- Job: passes the torque of a powered ankle brace to the foot, from inside an ordinary shoe.
- Datum: ankle axis at the brace's upright, x to the toes, y towards the other leg, z up.
- Drive side: a flat face at y = 24.8, with three M5 screws at x = -15.5, 0, 15.5 and z = -35.
- Shoe floor: z = -92. Room in the shoe: 210 x 100 mm. The toes must bend with the shoe.
- Under the ball of the foot, at x = 113, y = 88, lies a pressure film 44 mm square and 0.3 mm thick.
- Its lead must get out above the shoe at x = -26, z = -38, through a grommet for a 4 mm hole in a 3 mm panel.
- Load at the ball: 111 N at each step, 265 N once.
- Sweat; light weight matters.
- 2 a year, no money for moulds.

Without a mould, a bent sheet is the direct way from an upright face to a sole. I laser cut 7075-T6 of 3.04 mm and bend it once. This alloy cracks in tight bends: at this thickness handbooks ask for an inside radius of about six times the sheet, 18.2 mm. A radius of 15.5 mm would be only about five times, and the bend might crack, so I give it 18.5 mm. That leaves the sole's corners next to the bend less room: they are rounded to 5 mm at the rear (x = -31) and 35 mm at the front (x = 130).

The step load tries to bend the sole between ankle and ball. The upright tab therefore runs on as a low rib to x = 130, falling from 35 to about 27 mm above the shoe's floor, and stiffens that edge. The sole ends at x = 140, so the toes stay free.

Away from the rib less metal is needed. The sole is milled down to 1.6 mm and blends gently into the full thickness at the bend. A 48 x 11 mm slot lightens the tab above its screws. The whole measures 190 x 88 mm.

I estimate 117 MPa and 4.5 mm of give at 111 N, which a fatigue test must confirm. Paint keeps off sweat.

The part in CadQuery (millimetres):

```python
"""Footplate."""

import math
import cadquery as cq

ANKLE_HEIGHT = 92  # ankle axis above the footplate's underside
TUBE = 20
BUSH_WALL = 1
PIVOT_WASHER_T = 1.4
END_PLAY = 0.1
JOURNAL_Y = TUBE / 2 + BUSH_WALL + END_PLAY
LINK_Y = JOURNAL_Y + PIVOT_WASHER_T
LINK_T = 10
LINK_BACK = LINK_Y + LINK_T
FOOT_SCREW_PITCH = 15.5
FOOT_SCREW_Z = -35
PACKING_T = 2.28  # between link and footplate
TAB_Y = LINK_BACK + PACKING_T
TAB_TOP, TAB_W, TAB_R = -14, 62, 11
TAB_WAIST, TAB_WAIST_R, TAB_HOLE = -57, 20, 5.3
TAB_WINDOW, TAB_WINDOW_Z = (48, 11), -23  # lightens the tab above its screws
TAB_BASE, RIB_END_H = (-TAB_W / 2, 130), 5  # the tab runs on as a rib past the ball of the foot
TAB_T, SOLE_BEND_R = 3.04, 18.5  # tab, bend and rib keep the sheet's thickness; 7075-T6 needs six times that as inside radius
SOLE_T, SOLE_BLEND_R = 1.6, 450  # the sole is milled thinner, and blends into the bend
SOLE_EDGE = TAB_Y + TAB_T + SOLE_BEND_R
SOLE = [(TAB_BASE[0], SOLE_EDGE, 0), (TAB_BASE[1], SOLE_EDGE, 0), (TAB_BASE[1], 54, 35), (140, 78, 50), (140, 113, 16), (88, 113, 20), (58, 80, 40), (20, 80, 40), (-5, 90, 40),
        (-50, 90, 20), (-50, 56, 12), (TAB_BASE[0], 51, 5)]  # x, y, corner radius; it ends short of the toes, which bend with the shoe
GROMMET_AT = (-26, -38)
GROMMET_HOLE = 4


def side(y):
    """The side view at y: its sketches read x and z, and a positive extrusion runs outward."""
    return cq.Workplane("XZ", origin=(0, y, 0))


def round_corner(body, middle, r):
    """Fillets the edge that has its middle at the given point."""
    return body.edges(cq.selectors.NearestToPointSelector(middle)).fillet(r)


FOOT_SCREWS = [(k * FOOT_SCREW_PITCH, FOOT_SCREW_Z) for k in (-1, 0, 1)]
BEND_TOP = TAB_T + SOLE_BEND_R - ANKLE_HEIGHT
BLEND_ANGLE = math.acos(1 - (TAB_T - SOLE_T) / (SOLE_BLEND_R - SOLE_BEND_R))
BLEND_START = SOLE_EDGE + (SOLE_BLEND_R - SOLE_BEND_R) * math.sin(BLEND_ANGLE)
SOLE_INNER = max(y for _, y, _ in SOLE)
TREAD_Z = SOLE_T - ANKLE_HEIGHT


def sole_plate():
    sole = (
        cq.Workplane("XY", origin=(0, 0, -ANKLE_HEIGHT))
        .polyline([(x, y) for x, y, _ in SOLE])
        .close()
        .extrude(TAB_T)
    )
    for x, y, r in SOLE:
        if r:
            sole = round_corner(sole, (x, y, TAB_T / 2 - ANKLE_HEIGHT), r)
    return sole


def sole_bend():
    outer = SOLE_BEND_R + TAB_T
    diagonal = math.sqrt(0.5)
    return (
        cq.Workplane("YZ", origin=(TAB_BASE[0], 0, 0))
        .moveTo(SOLE_EDGE, BEND_TOP - outer)
        .threePointArc((SOLE_EDGE - outer * diagonal, BEND_TOP - outer * diagonal), (SOLE_EDGE - outer, BEND_TOP))
        .lineTo(SOLE_EDGE - SOLE_BEND_R, BEND_TOP)
        .threePointArc(
            (SOLE_EDGE - SOLE_BEND_R * diagonal, BEND_TOP - SOLE_BEND_R * diagonal),
            (SOLE_EDGE, BEND_TOP - SOLE_BEND_R),
        )
        .close()
        .extrude(TAB_BASE[1] - TAB_BASE[0])
    )


def tab_plate():
    (rear, end), front, toe = TAB_BASE, TAB_W / 2, BEND_TOP + RIB_END_H
    tab = (
        side(TAB_Y + TAB_T)
        .polyline([(rear, BEND_TOP), (end, BEND_TOP), (end, toe), (front, TAB_WAIST), (front, TAB_TOP), (rear, TAB_TOP)])
        .close()
        .pushPoints([(0, TAB_WINDOW_Z)])
        .slot2D(*TAB_WINDOW)
        .pushPoints(FOOT_SCREWS)
        .circle(TAB_HOLE / 2)
        .pushPoints([GROMMET_AT])
        .circle(GROMMET_HOLE / 2)
        .extrude(TAB_T)
    )
    for x, z, r in (
        (front, TAB_TOP, TAB_R),
        (rear, TAB_TOP, TAB_R),
        (front, TAB_WAIST, TAB_WAIST_R),
        (end, toe, RIB_END_H),
    ):
        tab = round_corner(tab, (x, TAB_Y + TAB_T / 2, z), r)
    return tab


def blend_point(angle):
    """A point on the blend between sole and bend, as y and z."""
    return (BLEND_START - SOLE_BLEND_R * math.sin(angle), TREAD_Z + SOLE_BLEND_R * (1 - math.cos(angle)))


blend_end = blend_point(BLEND_ANGLE)
thinning = (
    cq.Workplane("YZ")
    .moveTo(SOLE_INNER, TREAD_Z)
    .lineTo(BLEND_START, TREAD_Z)
    .threePointArc(blend_point(BLEND_ANGLE / 2), blend_end)
    .lineTo(blend_end[0], TREAD_Z + TAB_T)
    .lineTo(SOLE_INNER, TREAD_Z + TAB_T)
    .close()
    .extrude(2 * TAB_BASE[1], both=True)
)

result = sole_plate().union(sole_bend()).union(tab_plate()).cut(thinning)
```
